- Eight of these join two flat rings into a rigid cage round a conductor that carries 3150 A at 50 Hz. They must not heat in its field.
- The rings' facing sides are 35.2 mm apart. Each ring is 1.5 mm thick, with a 3.3 mm hole for the post.
- The joint is permanent and must not work loose.
- Room round the hole's centre line: 3.5 mm outward, where springs pass, and 4.6 mm to either side, where contact fingers stand.
- Room beyond the outer face of the lower ring: 2 mm.
- Load: light. The posts hold the lower ring in place; contact fingers, not the posts, take any hand pressure on the upper ring.
- Indoor air; 96,000 a year.

Shoulders set the ring spacing, so the body is exactly 35.2 mm long and needs no separate spacer. At 5.9 mm diameter it keeps about 0.5 mm from the springs; 7 mm would touch them.

A 3.1 mm spigot passes through each ring and is riveted to a domed head, 5 mm across and 1.3 mm high. The head covers the 3.3 mm hole by 0.85 mm all round and stays inside the 2 mm below the lower ring.

The body's edges are rounded by 0.2 mm. That leaves a flat shoulder from 3.3 to 5.5 mm diameter, 15 mm², against which the rivet clamps the ring.

The material is annealed 304: non-magnetic, and soft enough to rivet. The post is turned from bar. Heading would have to reduce the section by 72% at the spigots, too much for this steel.

CAD program (build123d, mm):

```python
"""Post. As riveted, with a domed head over each ring."""

from build123d import *

SHEET = 1.5
UPPER_Z = 38.7
LOWER_Z = 2
POST_D = 5.9
POST_ROUND = 0.2
POST_L = UPPER_Z - LOWER_Z - SHEET
HEAD_D, HEAD_H = 5, 1.3
SPIGOT_D = 3.1  # as turned; riveting swells it to fill the hole


def spacer(spigot_l):
    """A post's shoulders set the rings apart; it has a spigot at each end."""
    with BuildPart() as body:
        Cylinder(POST_D / 2, POST_L)
        fillet(body.edges().filter_by(GeomType.CIRCLE), POST_ROUND)
        Cylinder(SPIGOT_D / 2, POST_L + 2 * spigot_l)
    return body.part


with BuildPart() as post:
    add(spacer(SHEET))
    with BuildSketch(Plane.XZ.shift_origin((0, 0, POST_L / 2 + SHEET))):
        with BuildLine():
            Polyline((0, HEAD_H), (0, 0), (HEAD_D / 2, 0))
            TangentArc((0, HEAD_H), (HEAD_D / 2, 0), tangent=(1, 0))
        make_face()
    mirror(revolve(axis=Axis.Z), Plane.XY)

result = post.part
```
